To open a hatch on a small aircraft, the user draws back a sprung bolt by a knob on the outside, often with cold fingers, and the knob also keeps the bolt in the hatch. With the hatch's outer skin as z 0, the bolt's top lies at z −3.5 with an M3 insert 5 mm long below it, and the knob passes a slot 4.6 mm wide and 9 mm long, in which it must travel 5 mm; allow for a sideways shove of 20 N, and keep it within 8 mm above the skin to save drag. Two go on each aircraft, 240 a year.

The knob is round and has a thin threaded stud, so it is turned from bar. I take 7075-T6 for the stud's sake. A 20 N shove at the neck, 8 mm above the far end of the thread relief, gives 160 N·mm on a 2.2 mm core: about 150 MPa, well below this alloy's yield. Anodising protects it outdoors.

The M3 stud is 5 mm long. Its 1.5 mm relief lets the 4 mm shank seat square on the insert. In the 9 mm slot that shank leaves exactly 5 mm of travel.

A 6 mm collar covers the slot's width and runs 0.3 mm above the skin. Above it a 3.6 mm neck, 3 mm high, ends under a 5 mm head, so a fingernail or a glove finds an edge. The top stands 6 mm above the skin.

The model, in CadQuery:

```python
"""Latch knob."""

import cadquery as cq

BOLT_Z = (-10, -3.5)
KNOB_SHANK, KNOB_COLLAR, KNOB_NECK, KNOB_HEAD, KNOB_STUD = 4, 6, 3.6, 5, 5
KNOB_STEPS = (0.3, 1.5, 4.5, 6)  # heights of collar and head above the skin
KNOB_RELIEF = (2.2, 1.5)


def knob_profile():
    """Radius and height along the knob, from the stud's tip to the top of the head."""
    seat, tip, (low, collar, neck, top) = BOLT_Z[1], BOLT_Z[1] - KNOB_STUD, KNOB_STEPS
    relief, groove = KNOB_RELIEF[0] / 2, seat - KNOB_RELIEF[1]
    return [(1.1, tip), (1.5, tip + 0.4), (1.5, groove), (relief, groove), (relief, seat), (KNOB_SHANK / 2, seat), (KNOB_SHANK / 2, low), (KNOB_COLLAR / 2, low),
            (KNOB_COLLAR / 2, collar), (KNOB_NECK / 2, collar), (KNOB_NECK / 2, neck), (KNOB_HEAD / 2, neck), (KNOB_HEAD / 2, top)]


def turned(profile):
    return cq.Workplane("XZ").polyline(profile).close().revolve(360, (0, 0, 0), (0, 1, 0))


profile = knob_profile()

result = turned([(0, profile[0][1]), *profile, (0, profile[-1][1])])
```
